A refrigerant loop feeds its evaporator through a capillary that is much thinner than the evaporator's tube. This piece closes the gap between the two.

1. Evaporator tube: copper, 8 mm outside, 6.4 mm bore, cut square; the first straight run is over 100 mm long.
2. Capillary: copper, 2 mm outside. It runs in along the same axis and must be able to pass right through, so that its open end lies well beyond the joint.
3. Leak-tight for R600a at up to 10 bar, for the refrigerator's life. The joint ends up buried in foam and can't be reached again.
4. The piece must not slip into the tube while it is being joined.
5. Temperatures from -25 °C to room temperature.
6. Needed: 10 a year.

A joint that nobody can reach again should be brazed, so the piece is brass, which takes silver alloy together with copper. C360 is also quick to turn, and the whole bush is turned and drilled in one go.

The plug is 6.24 mm across and 8 mm long, with 0.08 mm between it and the tube all round. Silver alloy and the flux that brass needs want 0.05 to 0.15 mm, and in the heat the brass grows more than the copper and narrows the gap a little. A plug of 6.34 mm would be centred more closely, but its gap of 0.03 mm is too narrow for a joint that must stay tight for life. As the bore of drawn tube varies, the plug is turned to 0.16 mm under the tube's measured bore, which is 6.24 mm for a bore of 6.4. A 0.4 mm chamfer helps it in. The rim, 8 mm across and 2 mm thick, stops against the tube's end and is level with its outside.

The bore is 2.2 mm right through, 0.1 mm wider than the capillary all round. The capillary can be pushed on past the plug, so alloy that creeps along the bore doesn't reach its open end.

The model, in CadQuery:

```python
"""Reducer. Takes the capillary into the evaporator's inlet."""

import cadquery as cq

COIL_D = 8
COIL_WALL = 0.8
SOCKET = 8
CAPILLARY_D = 2

REDUCER_RIM, REDUCER_BORE = 2, CAPILLARY_D + 0.2


def reducer_outline():
    r = COIL_D / 2 - COIL_WALL - 0.08  # the gap that the silver alloy fills
    return [(COIL_D / 2, -REDUCER_RIM), (COIL_D / 2, 0), (r, 0), (r, SOCKET - 0.4), (r - 0.4, SOCKET)]


bore = REDUCER_BORE / 2
result = (
    cq.Workplane("XZ")
    .polyline([(bore, -REDUCER_RIM), *reducer_outline(), (bore, SOCKET)])
    .close()
    .revolve(360, (0, 0), (0, 1))
)
```
